The servo's last gear is also its output shaft: 0.64 N m at stall, 90 degrees each way, and a link pulling 43 N sideways on the arm. Heights start at the lower bearing's underside.

- Drive: 12 nylon teeth, module 0.55, 22.5 degrees, shift +0.15, 11.0 mm away, from 0 to 5.2. Ratio 12:28. From 5.2 to 8.6 a wheel comes within 3.66 of our axis on that side. The case walls are 8.35 away at the nearest.
- Bearings: 5 x 8 x 2.5 on a fixed spigot at 0; 6 x 10 x 3 in the cover at 9.6. The cover must lift off by hand.
- Arm: 23-tooth spline, 5.9 nominal, 2.6 self-tapping screw, above the cover's top at 13.7.
- Potentiometer: 3 mm shaft from below, flat 0.7 from the axis and facing away from the drive at mid-travel, ending at 6.4. No play, one position only.
- End stops: ribs in the cover from 5.2 up, outside radius 5.3, for contact 96 degrees each way from the side opposite the drive.

-10 to 50 °C, 30,000 a year.

Wheel, shaft, spline and stop in one moulding means no joint has to carry 0.64 N m. The teeth see 0.64 / 0.0077 = 83 N. PBT with 30% glass bears that with little to spare and holds its size for the bearings.

The wheel is 4.9 mm wide and 16.3 mm over its tips. Its underside is a 7.97 mm cup into which the lower bearing presses. The hub above is about 3.5 mm in radius, just clear of the neighbouring wheel. The upper journal is 5.99 mm and slides in its bearing, and the spline above is smaller still, so the cover lifts off.

A D-shaped socket takes the potentiometer's shaft one way only, with 0.11 mm of clearance. Four slim ribs in it crush by 0.05 mm and remove the play. The arm screw's pilot, 2.1 mm wide and 7 mm deep, ends 2.1 mm above the socket. A lug 1.8 mm wide reaches 6.8 mm out, opposite the drive, and meets the cover's ribs.

The part in build123d (millimetres):

```python
"""Output gear."""

from math import acos, cos, pi, radians, sin, tan
from build123d import *

DRAFT = 0.6  # degrees
PLATE = 1.2
LIP_H = 0.8
ROOT_R = 0.35  # fillet of inside corners
STAGES = ((9, 48, 0.3, 0.42, 20, 0.07), (11, 49, 0.3, 0.25, 25, 0.05), (9, 31, 0.45, 0.2, 25, 0.06), (12, 28, 0.55, 0.15, 22.5, 0.055))
ROOT_RISE = 0.4  # height in modules at which the round root runs into the flank
GEAR1_Z, GEAR_GAP, END_PLAY = 23.8, 0.3, 0.2
FACES = (1.2, 1.7, 3.4, 4.9)  # face widths of the four wheels
GEAR2_Z = GEAR1_Z + FACES[0] + GEAR_GAP
OUTPUT_Z = GEAR2_Z + FACES[1] + GEAR_GAP
HAT_WALL = 1
SPLINE_TEETH, SPLINE_D, SPLINE_Z, SPLINE_TOP_Z = 23, 5.9, 41.2, 44.6  # 23-tooth servo spline
SPLINE_VEES, SPLINE_TIP_R = (6.05, 5.25), 0.18  # diameters at which its flanks would meet; rounding
ARM_HOLE_D, ARM_MOUTH_D, ARM_HOLE_L = 2.1, 2.6, 7  # pilot for the 2.6 self-tapping arm screw
UPPER_BEARING, UPPER_Z = (6, 10, 3), 36.9  # MR106ZZ: bore, outside, width
LOWER_BEARING = (5, 8, 2.5)  # MR85ZZ
RING_T, LEAD_IN = 0.5, 0.3  # bearing ring's land, chamfers
PRESS, SLIP = 0.03, 0.01  # interference of the outer rings; play of the inner rings, which part by hand
OUTPUT_HUB_R, OUTPUT_RIM_R = 3.4, 5.4
LUG_W = 1.8
LUG_R = 6.8
LUG_Z = 36
POT_SHAFT_D = 3
POT_FLAT = 0.7
POT_TOP_Z = 33.7
KEY_PLAY, KEY_TOP_Z = 0.11, 35.5  # the output gear's socket for the shaft
CRUSH_Y, CRUSH_R, CRUSH, CRUSH_L = 0.9, 0.15, 0.05, 1.2  # ribs in it: radius, bite and length on the shaft
UP = (Align.CENTER, Align.CENTER, Align.MIN)
DOWN = (Align.CENTER, Align.CENTER, Align.MAX)
SLOPE = tan(radians(DRAFT))


def polar(radius, angle):
    return radius * cos(angle), radius * sin(angle)


def tip_radius(stage, wheel):
    pinion_teeth, wheel_teeth, module, shift, *_ = STAGES[stage]
    return module * (wheel_teeth / 2 + 1 - shift if wheel else pinion_teeth / 2 + 1 + shift)


def teeth(stage, wheel, z=0):
    """Involute teeth with round roots. A pinion has a tooth on +x; a wheel has a gap on -x and carries the backlash."""
    pinion_teeth, wheel_teeth, module, shift, pressure_angle, backlash = STAGES[stage]
    count, shift = (wheel_teeth, -shift) if wheel else (pinion_teeth, shift)
    alpha, pitch_r, step = radians(pressure_angle), module * count / 2, 2 * pi / count
    base_r, tip_r, root_r = pitch_r * cos(alpha), tip_radius(stage, wheel), pitch_r - module * (1.25 - shift)
    foot_r = max(base_r, root_r + ROOT_RISE * module)
    thickness = module * (pi / 2 + 2 * shift * tan(alpha)) - (backlash if wheel else 0)
    flank = []
    for share in (0, 0.2, 0.55, 1):
        radius = foot_r + share * (tip_r - foot_r)
        roll = acos(min(base_r / radius, 1))
        flank.append((radius, thickness / (2 * pitch_r) + tan(alpha) - alpha - tan(roll) + roll))
    first = pi + step / 2 if wheel else 0
    with BuildSketch(Plane.XY.offset(z)) as outline:
        with BuildLine():
            for middle in (first + k * step for k in range(count)):
                rising = [polar(radius, middle - half) for radius, half in flank]
                falling = [polar(radius, middle + half) for radius, half in reversed(flank)]
                Spline(*rising)
                Line(rising[-1], falling[0])
                Spline(*falling)
                ThreePointArc(falling[-1], polar(root_r, middle + step / 2), polar(foot_r, middle + step - flank[0][1]))
        make_face()
    return outline.sketch


def turned(x, *points, rounded=None):
    """A half section (radius, height) about the upright axis at x; its corners at the height `rounded` are filleted."""
    with BuildSketch(Plane.XZ) as outline:
        Polygon(*[(x + radius, z) for radius, z in points], align=None)
        if rounded is not None:
            fillet(outline.vertices().filter_by(lambda v: abs(v.Y - rounded) < 0.01 and v.X > x + 0.01), ROOT_R)
    return outline.sketch


def flatted(z, play=0):
    """The section of the potentiometer's shaft: one flat, so that the output gear goes on one way only."""
    with BuildSketch(Plane.XY.offset(z)) as outline:
        Circle(POT_SHAFT_D / 2 + play)
        with Locations((POT_FLAT + play + POT_SHAFT_D / 2, 0)):
            Rectangle(POT_SHAFT_D, 2 * POT_SHAFT_D, mode=Mode.SUBTRACT)
    return outline.sketch


shoulder, spline, top, lug = (z - OUTPUT_Z for z in (UPPER_Z - END_PLAY, SPLINE_Z, SPLINE_TOP_Z, LUG_Z))
seat_r, journal_r, width = (LOWER_BEARING[1] - PRESS) / 2, (UPPER_BEARING[0] - SLIP) / 2, LOWER_BEARING[2]
web, web_top, taper = width + LEAD_IN, width + LEAD_IN + PLATE, END_PLAY / 4
journal_top, key_top, grip = (z - OUTPUT_Z for z in (UPPER_Z + UPPER_BEARING[2], KEY_TOP_Z, POT_TOP_Z - END_PLAY - CRUSH_L))
with BuildPart() as gear:
    extrude(teeth(3, True), FACES[3])
    # cored above the web; cup of the lower bearing
    revolve(turned(0, (0, web_top), (OUTPUT_RIM_R - taper, web_top), (OUTPUT_RIM_R, FACES[3]), (0, FACES[3]), rounded=web_top), Axis.Z, mode=Mode.SUBTRACT)
    revolve(turned(0, (0, 0), (seat_r + END_PLAY, 0), (seat_r, END_PLAY), (seat_r, width), (seat_r - RING_T, width), (seat_r - RING_T, web), (0, web)), Axis.Z, mode=Mode.SUBTRACT)
    # hub, journal of the upper bearing, and the stop lug
    revolve(turned(0, (0, web_top), (OUTPUT_HUB_R + 2 * taper, web_top), (OUTPUT_HUB_R, shoulder), (journal_r, shoulder), (journal_r, journal_top),
                   (SPLINE_D / 2, journal_top + LEAD_IN), (SPLINE_D / 2, spline), (0, spline)), Axis.Z)
    with BuildSketch(Plane.XY.offset(web_top)):
        with Locations(((LUG_R + OUTPUT_HUB_R - HAT_WALL) / 2, 0)):
            Rectangle(LUG_R - OUTPUT_HUB_R + HAT_WALL, LUG_W)
    extrude(amount=lug - web_top, taper=DRAFT)
    # spline with a chamfered end, and the arm screw's hole
    with BuildSketch(Plane.XY.offset(spline)) as serration:
        Polygon(*[polar(SPLINE_VEES[k % 2] / 2, k * pi / SPLINE_TEETH) for k in range(2 * SPLINE_TEETH)], align=None)
        fillet(serration.vertices(), SPLINE_TIP_R)
    extrude(amount=top - spline)
    revolve(turned(0, (SPLINE_D / 2 - 2 * END_PLAY, top), (SPLINE_D / 2 + END_PLAY, top - 3 * END_PLAY), (SPLINE_D / 2 + END_PLAY, top)), Axis.Z, mode=Mode.SUBTRACT)
    revolve(turned(0, (0, top), (ARM_MOUTH_D / 2, top), (ARM_HOLE_D / 2, top - LIP_H), (ARM_HOLE_D / 2 - ARM_HOLE_L * SLOPE, top - ARM_HOLE_L), (0, top - ARM_HOLE_L)), Axis.Z, mode=Mode.SUBTRACT)
    # socket for the potentiometer's shaft; its walls stay clear of it
    extrude(flatted(web, KEY_PLAY), key_top - web, taper=DRAFT, mode=Mode.SUBTRACT)
    extrude(flatted(web, KEY_PLAY + LEAD_IN), LEAD_IN, taper=45, mode=Mode.SUBTRACT)
    # four slim ribs, two on the flat and two on the round, crush under a thumb's push and take the play out of the feedback
    off = CRUSH_R - CRUSH
    for side in (-1, 1):
        with Locations((POT_FLAT + off, side * CRUSH_Y, grip), (*polar(POT_SHAFT_D / 2 + off, side * 3 * pi / 4), grip)):
            Cylinder(CRUSH_R, key_top - grip, align=UP)
            Cone(CRUSH, CRUSH_R, 2 * LEAD_IN, align=DOWN)

result = gear.part
```
